- Covers the motor, valves and wiring on a robot's moving carriage; it must come off for service.
- Datum: x from the side face of a beam, y from the carriage's centreline (rear positive), z from the deck.
- That beam is 80 mm high and ends at y 90.
- Opposite, at x 227, stands a flat panel from y -152 to 305, 320 mm high with rounded corners. The hood closes against it.
- Three posts from the panel end at x 5, at y/z -39/232, 51/209 and 220/126. Their screws pass through 8 mm sleeves.
- Inside: a motor whose top is at z 216, at x 115, y 10.
- Tubes leave past the beam's end, y 110 to 255, up to z 33.
- 300 a year; no tool over 5,000 euros.

A deep cover at 300 a year does not pay for an injection mould, and the tool limit rules one out. ABS sheet, vacuum formed over a single raised tool, gives a rounded shell, drawn with an even 3 mm wall. The sheet stretches to about 2.8 times the tool's footprint, so a mean of about 3 mm takes 8 mm sheet, blown into a bubble before the tool rises; 3 mm sheet would end near 1 mm. Where the closed wall comes out thicker than 3 mm, it is milled down outside, or it would narrow the gap to the beam and keep the sleeves off the posts.

Forming needs taper. The open side follows the panel, 320 mm high; the closed side, 223 mm away, is 277 mm high and narrower at both ends. The steepest wall still has over 4 degrees of draft. The motor stands well below the roof.

Formed edges scatter, so the rim stops 2 mm short of the panel. The closed wall stands 2 mm off the beam.

After trimming the open bottom, a notch is routed in the closed wall from y 98 to 268 and up to z 36, which clears the tubes and starts behind the beam's end. Three 8.5 mm holes take the sleeves, so the screws clamp metal and not plastic.

The part in build123d (millimetres):

```python
"""Hood. Here x is the brief's y, y is its z, and z is its x less 225, so that z 0 is the open rim."""

from build123d import *

UP = (0, 0, 1)
BACK = (0, 1, 0)
STRAP = 3.04
NEAR = 125
FAR = -105
HOOD_X = (FAR + 2, NEAR - STRAP)
HOOD_RIM = [(-152, 1), (-152, 135, 380), (-82, 320, 55), (282, 320, 95), (305, 175, 280), (305, 1)]
HOOD_END = [(-130, 1), (-130, 115, 380), (-68, 277, 55), (266, 277, 95), (288, 140, 280), (288, 1)]
HOOD_SEAM = 2  # takes up the scatter of the formed hood
HOOD_DEPTH, HOOD_WALL, HOOD_EDGE, HOOD_NOTCH = HOOD_X[1] - HOOD_X[0] - HOOD_SEAM, 3, 8, (98, 268, 36)
SLEEVE_HOLE = 8.5
HOOD_POSTS = [(-39, 232), (51, 209), (220, 126)]


def outline(*corners, mode=Mode.ADD):
    """A polygon in the open sketch; a third number rounds that corner."""
    face = Face(Wire.make_polygon([c[:2] for c in corners]))
    for x, y, radius in (c for c in corners if len(c) == 3):
        face = face.fillet_2d(radius, [face.vertices().sort_by_distance((x, y, 0))[0]])
    add(face, mode=mode)


def span(x0, x1, y0, y1, radius=0, mode=Mode.ADD):
    """A rectangle in the open sketch, by its limits."""
    outline(*[(x, y, radius) if radius else (x, y) for x, y in ((x0, y0), (x1, y0), (x1, y1), (x0, y1))], mode=mode)


def thick(thickness, mode=Mode.ADD):
    """Extrudes the last sketch evenly to both sides."""
    extrude(amount=thickness / 2, both=True, mode=mode)


def boss(d, length, way, *starts, mode=Mode.ADD):
    with Locations(*[Plane(start, z_dir=way) for start in starts]):
        Cylinder(d / 2, length, align=(Align.CENTER, Align.CENTER, Align.MIN), mode=mode)


def bore(d, depth, way, *starts):
    boss(d, depth, way, *starts, mode=Mode.SUBTRACT)


def hood_skin(inset):
    """The hood as a solid, so much smaller all round, and running on past its lower edge."""
    with BuildPart(mode=Mode.PRIVATE) as solid:
        for z, low, corners in ((-HOOD_DEPTH, -15, HOOD_END), (0, -35, HOOD_RIM)):
            with BuildSketch(Plane.XY.offset(z)):
                outline((corners[0][0], low), *corners[1:-1], (corners[-1][0], low))
                if inset:
                    offset(amount=-inset)
        loft(ruled=True)
        if inset:
            split(bisect_by=Plane.XY.offset(inset - HOOD_DEPTH))
        fillet([e for e in solid.edges().group_by(Axis.Z)[0] if e.center().Y > 0], HOOD_EDGE - inset)
    return solid.part


with BuildPart() as hood:
    add(hood_skin(0))
    add(hood_skin(HOOD_WALL), mode=Mode.SUBTRACT)
    split(bisect_by=Plane((0, HOOD_RIM[0][1], 0), z_dir=BACK))
    with BuildSketch(Plane.XY.offset(-HOOD_DEPTH)):
        span(*HOOD_NOTCH[:2], -20, HOOD_NOTCH[2], 8)  # tubes and cables leave for the arms
    thick(4 * HOOD_WALL, Mode.SUBTRACT)
    bore(SLEEVE_HOLE, HOOD_WALL, UP, *[(y, z, -HOOD_DEPTH) for y, z in HOOD_POSTS])

result = hood.part
```
